This block carries a square lathe tool and slides down onto a tool post. Datum: x from mid-length, y up from the base, z forward from the back faces that seat on the post.

- Post: vertical female dovetail centred on x 0, 60° flanks, 45.5 mm wide at a floor at z 10.6; up to 10 kN on each flank. The post's corners are blunted by 2 mm.
- Tools: sharp-cornered shanks along x, 6.35 to 19.05 mm square, underside at y 12.5 or lower. Packing behind small shanks is allowed.
- Four M8 × 1.25 clamp screws from above at x ±19 and ±38.5, z 23, 9 kN each; dog points 5.5 mm across.
- An M10 × 1 × 50 set screw, point chamfer 1.5 mm, stands 40 mm above the top at x 0, z 18.5, clear of the tool.
- Cutting force: 2 kN down.
- Coolant and chips.
- At most 100 mm long, and 36 mm deep with the largest tool in place.
- 8,000 a year.

The screws open the tool slot with 36 kN. Beside the dovetail, the weakest section, 43.5 × 12.8 mm, sees about 570 MPa in bending and tension. That calls for 42CrMo4, hardened to 43 HRC and blackened.

The block is milled from flat bar, 89 × 44.45 × 29.5 mm, with slot and dovetail open at both ends. The slot's wall is at z 13.5, so the screws centre on the largest shank. That leaves a 2.9 mm web, thinned to 2.2 mm along the undercut at the seat's root.

The seat is at y 11. Its root is undercut by 0.7 mm at 2.4 mm radius, so a sharp lower corner doesn't ride up. The roof's root has a 1.5 mm radius; a sharp 19.05 mm shank just touches it.

The 13.45 mm upper lip takes the M8 threads right through. The set screw's hole is blind, 12 mm deep, and leaves 1.45 mm above the slot. Its full thread ends 8.5 mm down; the screw's 1.5 mm point makes up the 10 mm insertion.

Round dovetail roots clear the post's corners and the grinding wheel.

The part in build123d (millimetres):

```python
"""Body."""

from math import radians, sqrt, tan
from build123d import *

LENGTH, HEIGHT, THICK = 89, 44.45, 29.5
EDGE = 0.7  # chamfer on the outer edges
SEAT, SLOT_H, SLOT_DEPTH = 11, 20, 16  # the tool lies on the lower lip, SEAT above the base
WALL = THICK - SLOT_DEPTH  # the slot's back wall
LIP = HEIGHT - SEAT - SLOT_H  # the upper lip, which holds the screws and the stud
ROOF_R = 1.5
RELIEF_R, RELIEF_ANGLE = 2.4, 20  # undercut that clears the shank's corner, and its run-out into the seat
RELIEF_OFF = RELIEF_R / sqrt(2)  # its centre, from seat and back wall
DOVE_W, DOVE_DEPTH, DOVE_ANGLE = 45.5, 10.6, 60
DOVE_MOUTH = 38.6  # between the blunted tips
ROOT_R = 1.5  # half-round roots, which clear the post's corners and the grinding wheel
DOVE_SLOPE = tan(radians(DOVE_ANGLE))
DOVE_SIDE = [(DOVE_MOUTH / 2, 0), (DOVE_MOUTH / 2, DOVE_DEPTH - (DOVE_W - DOVE_MOUTH) / 2 * DOVE_SLOPE),
             (DOVE_W / 2 - 2 * ROOT_R / DOVE_SLOPE, DOVE_DEPTH - 2 * ROOT_R)]
SCREW_D = 8
SCREW_CSK = 9.5
SCREW_XS, SCREW_Z = (-38.5, -19, 19, 38.5), 23
STUD_D = 10
STUD_PITCH = 1
STUD_Z = 18.5
STUD_CSK = 10.5
STUD_CORE = STUD_D - STUD_PITCH
HOLE_DEPTH, TAP_DEPTH = 12, 10.5  # flat-bottomed blind hole in the upper lip
CENTRED_X = (Align.CENTER, Align.MIN)


def upright(x, y, z):
    """A place whose z axis points up the stud."""
    return Location((x, y, z), (-90, 0, 0))


with BuildPart() as body:
    with BuildSketch() as outline:
        Rectangle(LENGTH, HEIGHT, align=CENTRED_X)
        chamfer(outline.vertices(), EDGE)
    extrude(amount=THICK)
    chamfer(body.faces().filter_by(Plane.XY).edges(), EDGE)

    # Tool slot
    with BuildSketch(Plane.YZ) as slot:
        with Locations((SEAT, WALL)):
            Rectangle(SLOT_H, SLOT_DEPTH, align=Align.MIN)
        fillet(slot.vertices().group_by(Axis.Y)[0].sort_by(Axis.X)[-1], ROOF_R)
        with Locations((SEAT + RELIEF_OFF, WALL + RELIEF_OFF)):
            Circle(RELIEF_R)
            Rectangle(2 * RELIEF_R, 2 * RELIEF_R, rotation=-RELIEF_ANGLE, align=CENTRED_X)
    extrude(amount=LENGTH / 2, both=True, mode=Mode.SUBTRACT)

    # Dovetail
    with BuildSketch(Plane.XZ):
        Polygon(*DOVE_SIDE, *[(-x, z) for x, z in reversed(DOVE_SIDE)], align=None)
        with Locations((0, DOVE_DEPTH - ROOT_R)):
            SlotOverall(DOVE_W, 2 * ROOT_R)
    extrude(amount=HEIGHT, dir=(0, 1, 0), mode=Mode.SUBTRACT)

    # Tapped holes in the top face
    with Locations(*[upright(x, HEIGHT, SCREW_Z) for x in SCREW_XS]):
        CounterSinkHole(SCREW_D / 2, SCREW_CSK / 2, LIP, 90)
    with Locations(upright(0, HEIGHT, STUD_Z)):
        CounterSinkHole(STUD_D / 2, STUD_CSK / 2, TAP_DEPTH, 90)
        Hole(STUD_CORE / 2, HOLE_DEPTH)

result = body.part
```
